Paper and board offcuts slide back on a 38° belt unless something pushes them. Design the cross bar that does it. Eight stand on each belt, 406 mm apart, which makes 1,200 a year.

The belt is 2 mm thick and 500 mm wide, with a soft PVC cover. Its back slides on a steel bed, so nothing may come through it. It runs at 0.4 m/s round 50 mm rollers with the bars on the outside.

Measured from the belt's centre line, rubber edge strips reach in to about 179 mm on each side, and hold-down rollers start at 204 mm. Above the belt's face the tightest place leaves 22 mm. On the way back that face is 38 mm above the floor. Each bar also has to push a rubber flap and a wiper blade aside.

At worst one bar holds back 10 kg on the slope: 98 × sin 38° = 60 N. Normally it moves about 0.11 kg.

Soft PVC is the same family as the belt's cover, so the cleat can be welded on and leaves the belt's back smooth. The section is constant, so it is extruded and cut to length.

At 350 mm it stays about 4 mm inside each rubber edge strip. At 15 mm high it passes the tightest place with 7 mm to spare, and hangs 23 mm above the floor on the way back.

The foot is 10 mm wide, with thin edges of 0.6 mm that widen it to 16 mm. They give the weld its width and bend easily as the belt goes round the rollers.

Above the foot the blade tapers from 4 to 2.5 mm, with 1 mm radii at root and tip. If all 60 N pushed at the tip, 12 mm above the root, the stress there would be 60 × 12 / 933 mm³ = 0.8 MPa. The rounded tip slides past flap and wiper without catching.

The model, in build123d:

```python
"""Cleat."""

from build123d import *

CLEAT_L = 350
CLEAT_H = 15
CLEAT_FOOT, CLEAT_SOLE, CLEAT_ROOT, CLEAT_TIP, CLEAT_R = 10, 1.5, 4, 2.5, 1
CLEAT_SEAM_W, CLEAT_SEAM_T = 16, 0.6  # the weld seam along both sides of the foot

half = [(CLEAT_SEAM_W / 2, 0), (CLEAT_SEAM_W / 2, CLEAT_SEAM_T), (CLEAT_FOOT / 2, CLEAT_SEAM_T),
        (CLEAT_FOOT / 2, CLEAT_SOLE), (CLEAT_ROOT / 2, 2 * CLEAT_SOLE), (CLEAT_TIP / 2, CLEAT_H)]
with BuildPart() as cleat:
    with BuildSketch(Plane.XZ) as section:
        Polygon(*half, *((-x, z) for x, z in reversed(half)), align=None)
        fillet(section.vertices().filter_by_position(Axis.Y, 2 * CLEAT_SOLE, CLEAT_H), CLEAT_R)
    extrude(amount=CLEAT_L / 2, both=True)

result = cleat.part
```
